This piece joins a toy robot's left foot to its shin. Z is from the foot's flat top, X outward from the ankle axis and Y to the rear.

- Ankle pin: 2 mm steel along Y at X 0, Z 6. It is fixed in this piece and turns in shin seats that face each other at Y 17 and 35.
- The shin's side walls, 9.5 to 11 mm off the axis, end at Z 3.
- Lever pin: 2.6 mm, lying along X at X 6.2 to 9, Y 22, Z 6. It works on a 9 mm lever and rolls the foot 13.6 degrees outer edge up and 8 degrees down.
- Two 2 mm screws with 5.5 mm heads go into the foot at (0, 22.8) and (0, 29.2).

The lever presses with up to 10 N in walking and 45 N if a child twists the foot, and a child may pull the foot with 70 N. Children can touch it, so no lead. 30,000 a year, plus mirrored ones.

Three upright lugs on a flat base do the job, so I stamp and bend it from 0.91 mm brass strip. C260 bends well and has no lead added, but the grade allows up to 0.07% as an impurity, and the US limit for parts that a child can touch is 0.01%. So the strip must be ordered with at most 0.01% lead, shown by the mill's analysis of the batch.

The two end lugs stand 0.2 mm inside the shin's seats and so also locate the foot lengthwise. Their 1.99 mm holes, reamed in line, grip the pin. At 70 N each lug bears 35/(2 × 0.91) = 19 MPa.

The side lug is centred at X 7.5. Its slot is 2.9 mm high: when the lug leans 13.6 degrees, the 2.6 mm pin needs 2.6/cos 13.6° + 0.91 × tan 13.6° = 2.9 mm. The slot is 3.5 mm long, since the pin moves on an arc.

The base runs 10 mm inward but only 7 outward, because the shin's outer wall comes down to 0.5 mm above the foot. Notches of 1.3 mm beside the bends keep them from tearing.

CAD program (build123d, mm):

```python
"""Left ankle bracket."""

from functools import cache
from math import acos, atan2, cos, degrees, hypot, radians, sin, tan
from build123d import *

LEFT = 1
LEAD_IN = 0.3
END_PLAY = 0.2
CLEAR_D = 2.2
ANKLE_DROP = 27
ANKLE_H = 14
ANKLE_SEATS = (17, 35)
LEVER_AT = (31, -ANKLE_DROP)
LEVER_ARM = 9
ROLL_ARM = 7.5
FOOT_H = 8
BRACKET_T, BRACKET_X, BRACKET_Y, LUG_R, RELIEF, LUG_HOLE = 0.91, (-10, 7), (14, 38), 2.3, 1.3, 1.99
SIDE_LUG_W, SIDE_LUG_TOP, SIDE_SLOT = 6, 2.8, (3.5, 2.9)  # the lever's pin fills the slot as the lug leans
FOOT_SCREWS = [(0, 22.8), (0, 29.2)]


def swing(p, angle, about=(0, 0)):
    """The point p turned by angle, and laid off from about."""
    c, s = cos(radians(angle)), sin(radians(angle))
    return about[0] + p[0] * c - p[1] * s, about[1] + p[0] * s + p[1] * c


def bearing(a, b):
    return degrees(atan2(b[1] - a[1], b[0] - a[0]))


def outline(points, r=0):
    with BuildSketch() as s:
        Polygon(*points, align=None)
        if r:
            fillet(s.vertices(), r)
    return s.sketch


def rect(x0, x1, y0, y1, r=0):
    return outline([(x0, y0), (x1, y0), (x1, y1), (x0, y1)], r)


def disc(at, d):
    with BuildSketch() as s:
        with Locations(at):
            Circle(d / 2)
    return s.sketch


def bar(a, da, b, db=None):
    """A link's outline round two eyes."""
    ra, rb, way = da / 2, (db or da) / 2, bearing(a, b)
    flank = degrees(acos((ra - rb) / hypot(b[0] - a[0], b[1] - a[1])))
    with BuildSketch() as s:
        with BuildLine():
            near = ThreePointArc(*(swing((ra, 0), way + t, a) for t in (flank, 180, -flank)))
            far = ThreePointArc(*(swing((rb, 0), way + t, b) for t in (-flank, 0, flank)))
            Line(near @ 1, far @ 0)
            Line(far @ 1, near @ 0)
        make_face()
    return s.sketch


def region(*shapes, inset=0, plus=(), less=()):
    """Outlines joined, drawn in by inset, and then added to and cut."""
    with BuildSketch() as s:
        add(list(shapes))
        if inset:
            offset(amount=-inset, kind=Kind.INTERSECTION)
        for shape in plus:
            add(shape)
        for shape in less:
            add(shape, mode=Mode.SUBTRACT)
    return s.sketch


def prism(sketch, z0, z1, taper=0, edge=0):
    """The sketch drawn from z0 to z1, narrowing by taper, with its far edge rounded."""
    way = 1 if z1 > z0 else -1
    with BuildPart() as p:
        extrude(Pos(0, 0, z0) * sketch, abs(z1 - z0), dir=(0, 0, way))
        if taper:
            draft([f for f in p.faces() if abs(f.normal_at().Z) < 0.5], Plane((0, 0, z0), z_dir=(0, 0, way)), taper)
        if edge:
            fillet(p.edges().group_by(Axis.Z)[-1 if way > 0 else 0], edge)
    return p.part


def pad(sketch, z0, z1, taper=0, edge=0):
    add(prism(sketch, z0, z1, taper, edge))


def turned(profile):
    """A body round Z through (diameter, z) from one end to the other."""
    with BuildPart() as p:
        with BuildSketch(Plane.XZ):
            Polygon((0, profile[0][1]), *((d / 2, z) for d, z in profile), (0, profile[-1][1]), align=None)
        revolve(axis=Axis.Z)
    return p.part


def rounds(places, profile, mode=Mode.ADD):
    body = turned(profile)
    with Locations(*places):
        add(body, mode=mode)


def bores(places, d, mouth, end, taper=0, lead=LEAD_IN):
    """Holes, d across at the far end, with a lead-in at the mouth."""
    wide, step = d + 2 * abs(end - mouth) * tan(radians(taper)), lead if end > mouth else -lead
    start = [(wide + 2 * lead, mouth), (wide, mouth + step)] if lead else [(wide, mouth)]
    rounds(places, [*start, (d, end)], Mode.SUBTRACT)


def handed(piece, side, about=Plane.XY):
    return piece if side == LEFT else mirror(piece, about)


LUG_RISE = ANKLE_H - FOOT_H - 2 * BRACKET_T
END_BENDS = ANKLE_SEATS[0] + END_PLAY + 2 * BRACKET_T, ANKLE_SEATS[1] - END_PLAY - 2 * BRACKET_T
SIDE_BEND, SIDE_LUG_Y = ROLL_ARM - 1.5 * BRACKET_T, LEVER_AT[0] - LEVER_ARM


def bracket_base():
    near, far, inset = END_BENDS[0] + 0.5, END_BENDS[1] - 0.5, LUG_R + RELIEF
    front, rear = SIDE_LUG_Y - SIDE_LUG_W / 2, SIDE_LUG_Y + SIDE_LUG_W / 2
    return [(BRACKET_X[0], BRACKET_Y[0]), (-inset, BRACKET_Y[0]), (-inset, near), (-LUG_R, near), (-LUG_R, END_BENDS[0]), (LUG_R, END_BENDS[0]), (LUG_R, near), (inset, near),
            (inset, front), (SIDE_BEND, front), (SIDE_BEND, rear), (SIDE_BEND - 0.5, rear), (SIDE_BEND - 0.5, rear + RELIEF), (BRACKET_X[1], rear + RELIEF), (BRACKET_X[1], BRACKET_Y[1]),
            (inset, BRACKET_Y[1]), (inset, far), (LUG_R, far), (LUG_R, END_BENDS[1]), (-LUG_R, END_BENDS[1]), (-LUG_R, far), (-inset, far), (-inset, BRACKET_Y[1]), (BRACKET_X[0], BRACKET_Y[1])]


def flange(flat, width, thick, radius, angle):
    """A tab that is bent up about a line along X; its flat outline runs from the bend along +Y."""
    hinge = Axis((0, 0, thick + radius), (1, 0, 0))
    with BuildPart() as p:
        revolve(Plane.XZ * rect(-width / 2, width / 2, 0, thick), hinge, angle)
        add(prism(flat, 0, thick).rotate(hinge, angle))
    return p.part


def end_lug():
    return region(rect(-LUG_R, LUG_R, 0, LUG_RISE), disc((0, LUG_RISE), 2 * LUG_R), less=[disc((0, LUG_RISE), LUG_HOLE)])


def side_lug():
    reach = (SIDE_SLOT[0] - SIDE_SLOT[1]) / 2
    shape = region(rect(-SIDE_LUG_W / 2, SIDE_LUG_W / 2, 0, LUG_RISE), rect(-SIDE_LUG_W / 2, SIDE_LUG_W / 2, 0, LUG_RISE + SIDE_LUG_TOP, 1))
    return region(shape, less=[bar((-reach, LUG_RISE), SIDE_SLOT[1], (reach, LUG_RISE))])


@cache
def make_ankle_bracket(side):
    """The ankle pin is pressed through two lugs that are reamed in line; the lever's pin lies in the third."""
    with BuildPart() as p:
        pad(outline(bracket_base()), 0, BRACKET_T)
        with Locations(Pos(0, END_BENDS[0]) * Rot(0, 0, 180), Pos(0, END_BENDS[1])):
            add(flange(end_lug(), 2 * LUG_R, BRACKET_T, BRACKET_T, 90))
        add(Pos(SIDE_BEND, SIDE_LUG_Y) * Rot(0, 0, -90) * flange(side_lug(), SIDE_LUG_W, BRACKET_T, BRACKET_T, 90))
        bores(FOOT_SCREWS, CLEAR_D, 0, BRACKET_T, lead=0)
    return handed(p.part, side, Plane.YZ)


result = make_ankle_bracket(LEFT)
```
